Inside a small telescope, a lens tube must be carried on the front end of the sliding drawtube. The same part has to stop the drawtube from being pulled out. The datum is the drawtube's front end face.

- **Drawtube:** 19 mm outside, M17.5 x 0.5 internal thread, 6 mm deep.
- **Lens tube:** 14 mm outside, 12 mm bore at its front; its end lies on the datum and it runs rearward.
- **Guide:** the drawtube slides in a 19.2 mm bore. The guide's front edge is flat between 19.8 and 21.4 mm diameter, and your part must land on it.
- **Room:** the main tube around it has a 29 mm bore.

The stop takes a pull of 50 N. Light passes through on the axis and needs 12 mm. It's fitted by hand after the drawtube has gone through the guide. Annual need: 1,200.

Both jobs fit in one turned C360 piece: a threaded stud that holds the lens tube, and a rim in front that acts as the stop.

The rim is 21 mm in diameter. It overlaps the flat of the guide's edge and stays inside its 21.4 mm outer limit. It is knurled so that fingers can tighten it, which takes the diameter to 20.5 mm at the grooves. Even counting only that, 50 N bears on 22 mm², or 2.3 MPa. The rim is 3 mm long for grip.

The M17.5 x 0.5 stud is 5 mm long, 1 mm less than the drawtube's thread, and has a 1 mm relief at its shoulder, so that the rim seats flat. Inside it, a 14.1 mm bore takes the lens tube for soldering. The bore ends at the rim, whose 12 mm opening forms the shoulder that sets the tube's position.

The whole piece is blackened after soldering, since light passes through it.

CAD program (FreeCAD, mm):

```python
"""Erector bush. Carries the erector tube; its knurled rim is the drawtube's outward stop."""

from math import pi

import FreeCAD as App
import Part
from FreeCAD import Vector

FINE, RELIEF = 0.5, 1  # pitch of the tube threads, width of their reliefs
EDGE = 0.3  # chamfer on turned edges
KNURL_PITCH, KNURL_DEPTH = 0.8, 0.25
SOLDER_PLAY = 0.1  # on the diameter of a soldered seat
DRAW_THREAD, DRAW_THREAD_L = 17.5, 5  # the stud: M17.5 x 0.5, to fit the drawtube's front end, and its length
LENS_TUBE_D = 14
ERECTOR_RIM_D = 21
ERECTOR_RIM_L = 3
ERECTOR_SHADE = 12

Z = Vector(0, 0, 1)


def relief(pitch):
    """Width of a thread's relief, and what it takes off the diameter."""
    return max(RELIEF, round(1.6 * pitch, 1)), round(1.4 * pitch, 1)


def stud(d, pitch, length):
    """An outside thread with a relief at its shoulder and a chamfer at its tip."""
    width, under = relief(pitch)
    tip = under / 2
    neck = Part.makeCylinder((d - under) / 2, width)
    thread = Part.makeCylinder(d / 2, length - width - tip, Vector(0, 0, width))
    chamfer = Part.makeCone(d / 2, d / 2 - tip, tip, Vector(0, 0, length - tip))
    return neck.fuse(thread).fuse(chamfer)


def knurl(d, teeth, z0, z1):
    """The grooves of a fine straight knurl between two heights."""
    r = d / 2
    corners = [
        Vector(r + KNURL_DEPTH, 0, z0),
        Vector(r, KNURL_DEPTH, z0),
        Vector(r - KNURL_DEPTH, 0, z0),
        Vector(r, -KNURL_DEPTH, z0),
    ]
    groove = Part.Face(Part.makePolygon(corners + corners[:1])).extrude(Vector(0, 0, z1 - z0))
    return [groove.rotated(Vector(), Z, (i + 0.5) * 360 / teeth) for i in range(teeth)]


teeth = 4 * round(pi * ERECTOR_RIM_D / KNURL_PITCH / 4)
rim_r = ERECTOR_RIM_D / 2
rim = Part.makeCylinder(rim_r, ERECTOR_RIM_L - EDGE, Vector(0, 0, EDGE - ERECTOR_RIM_L)).fuse(
    Part.makeCone(rim_r - EDGE, rim_r, EDGE, Vector(0, 0, -ERECTOR_RIM_L))
)
rim = rim.rotated(Vector(), Z, 180 / teeth)  # puts the seam of the rim in a groove

bush = rim.cut(knurl(ERECTOR_RIM_D, teeth, -ERECTOR_RIM_L, 0)).fuse(
    stud(DRAW_THREAD, FINE, DRAW_THREAD_L)
)
shade = Part.makeCylinder(ERECTOR_SHADE / 2, ERECTOR_RIM_L, Vector(0, 0, -ERECTOR_RIM_L))
seat = Part.makeCylinder((LENS_TUBE_D + SOLDER_PLAY) / 2, DRAW_THREAD_L)

result = bush.cut(shade).cut(seat)
Part.show(result)
```
